Seal the joint between a die-cast gear housing and its cover on a mower's wheel drive. Inside are 60 g of grease; outside are rain and wet grass.

Datum: the wheel axle, y up, in mm. The joint follows a string round circles of radius 46 at (0, 0), 33 at (0, 42.5) and 10 at (±13, 72), drawn in by 0.6 to 0.7 for draft. The walls' inner edge lies 4 inside that string. Through the joint pass M6 screws at (±43, ±20), M5 screws at (±17, 76) and (0, -44), and 4 mm dowels at (±32, 44), in bosses about 12, 11 and 9 across. The shafts stay free with the faces 0.3 to 0.7 apart. Dealers must be able to open the joint and close it again. Yearly need: 2,400, four to a mower.

A bead of sealant would have to be scraped off at every service, so I choose a dry gasket. Card 0.5 mm thick sits in the middle of the allowed gap. It must be gasket card, with its fibres bound in nitrile rubber, which bears grease and water: plain card would soak up rain at its edge, swell and leak. It is cut on a steel-rule die, which is cheap and makes the outline and all nine holes in one stroke.

The ring follows the castings' wall and is 3.6 mm wide. Its outer edge stands 0.2 to 0.3 mm proud of the drafted castings. Round each screw and dowel it widens to a land of 3.2 mm, so that grease can't creep out along a thread. The holes are 6.2, 5.2 and 4.1 mm, so the dowels place the gasket closely while it is laid on.

The part in FreeCAD (millimetres):

```python
"""Gasket."""

import math
import FreeCAD as App
import Part
from FreeCAD import Vector

LAST_STAGE = (1.25, 11, 57)
COUNTER_Y = LAST_STAGE[0] * sum(LAST_STAGE[1:]) / 2
CASE_OUTLINE = [((0, 0), 46), ((0, COUNTER_Y), 33), ((13, 72), 10), ((-13, 72), 10), ((0, COUNTER_Y), 33)]
CASE_WALL = 4
GASKET_T = 0.5
MOUNT_HOLES = [(u, v) for v in (20, -20) for u in (-43, 43)]  # for the M6 screws, whose threads are in the housing
COVER_HOLES = [(-17, 76), (17, 76), (0, -44)]
DOWEL_HOLES = [(-32, 44), (32, 44)]


def circles(points, d):
    return [Part.makeCylinder(d / 2, GASKET_T, Vector(x, y, 0)) for x, y in points]


def hull(rounds, grow=0):
    """The outline that a string makes round circles (centre, radius), listed counter-clockwise."""
    rounds = [(Vector(*centre, 0), radius + grow) for centre, radius in rounds]
    normals = [math.atan2(b.y - a.y, b.x - a.x) - math.acos((r - s) / (b - a).Length)
               for (a, r), (b, s) in zip(rounds, rounds[1:] + rounds[:1])]
    edges = []
    for k, (centre, radius) in enumerate(rounds):
        before, after, (ahead, reach) = normals[k - 1], normals[k], rounds[(k + 1) % len(rounds)]
        circle = Part.Circle(centre, Vector(0, 0, 1), radius)
        end = before + (after - before) % (2 * math.pi)
        edges.append(Part.ArcOfCircle(circle, before, end).toShape())
        normal = Vector(math.cos(after), math.sin(after), 0)
        edges.append(Part.LineSegment(centre + normal * radius, ahead + normal * reach).toShape())
    return Part.Face(Part.Wire(edges))


gasket = hull(CASE_OUTLINE, -0.4).extrude(Vector(0, 0, GASKET_T))
gasket = gasket.cut(hull(CASE_OUTLINE, -CASE_WALL).extrude(Vector(0, 0, GASKET_T)))
for points, hole in zip((MOUNT_HOLES, COVER_HOLES, DOWEL_HOLES), (6.2, 5.2, 4.1)):
    gasket = gasket.fuse(circles(points, hole + 6.4)).removeSplitter()
    gasket = gasket.cut(circles(points, hole))

result = gasket.removeSplitter()
Part.show(result)
```
